- Job: holds a pipette's removable shaft to its handle. Users undo it by hand, often in gloves, to clean the shaft.
- Datum: the handle's bottom face. A male M19 × 1 neck runs from there to 8 mm below.
- The shaft's flange, 17.6 mm across and 2 mm thick, bears on the neck's end. Below it the shaft is 16 mm across.
- Pull on the shaft: 7 N from an internal spring, and 4.5 N when a tip is thrown off, or up to 32 N if it jams.
- An ejector arm moves past behind; stay within 13.5 mm of the axis.
- Wiped with water and isopropanol, not steamed.
- 30,000 a year.

Even 39 N of pull is little for an M19 thread, so grip and clean moulding decide the shape. It is injection moulded in PC-ABS, with a core that unscrews from the thread.

The thread runs 8 mm and engages 7.7 mm of the neck. Under it a 17.9 mm recess takes the flange, and a ledge 10 mm below the handle carries it. The hole beyond is 16.24 mm, which passes the shaft with 0.12 mm all round.

The outside is 24 mm across at the top, 1.5 mm inside the arm's limit, and narrows to 19.8 mm over a height of 16 mm. Eight shallow flutes give wet gloves a hold. They lean with the taper and fade out above the lower end, which leaves an undercut of less than 0.1 mm that springs out of the cavity. They leave about 1.4 mm outside the thread. A 0.3 mm gap under the handle lets the nut tighten on the flange, not on the handle's face.

Alcohol on the tensioned thread remains to be tested.

CAD program (OpenSCAD, mm):

```openscad
// Coupling nut.

$fn = 96;

NECK_D = 19;
NECK_L = 8;
NUT_GAP = 0.3;
NUT_END = -16.3;
NUT_R = 12;
NUT_END_R = 9.9;
FLUTES = 8;
FLANGE_D = 17.6;
FLANGE_T = 2;
BARREL_D = 16;

bore = BARREL_D / 2 + 0.12;
thread_end = -NECK_L - NUT_GAP;
ledge = -NECK_L - FLANGE_T;

steps = 24; // segments in each half of the side curve

function bezier(p, t) =
    pow(1 - t, 3) * p[0] + 3 * t * pow(1 - t, 2) * p[1]
    + 3 * t * t * (1 - t) * p[2] + pow(t, 3) * p[3];

// the curved side, from the top rim down to the end chamfer
side_top = [[NUT_R, -NUT_GAP], [11.9440, -3.0977], [11.8499, -5.7540], [NUT_R - 0.45, -8.5]];
side_bottom = [[NUT_R - 0.45, -8.5], [11.2767, -11.0025], [10.8326, -13.5796], [NUT_END_R, NUT_END + 0.5]];
side = concat(
    [for (i = [0 : steps]) bezier(side_top, i / steps)],
    [for (i = [1 : steps]) bezier(side_bottom, i / steps)]
);

module body() {
    rotate_extrude()
        polygon(concat(
            [
                [NUT_END_R - 0.5, NUT_END],
                [bore + 0.07, NUT_END],
                [bore, ledge],
                [FLANGE_D / 2 + 0.15, ledge],
                [FLANGE_D / 2 + 0.15, thread_end],
                [NECK_D / 2, thread_end],
                [NECK_D / 2, -NUT_GAP]
            ],
            side
        ));
}

module flute() {
    scale([3.4, 3.4, 9.5])
        sphere(r = 1);
}

difference() {
    body();
    for (i = [0 : FLUTES - 1])
        rotate([0, 0, i * 360 / FLUTES])
            translate([NUT_R + 2.2, 0, -9])
                rotate([0, 8, 0])
                    flute();
}
```
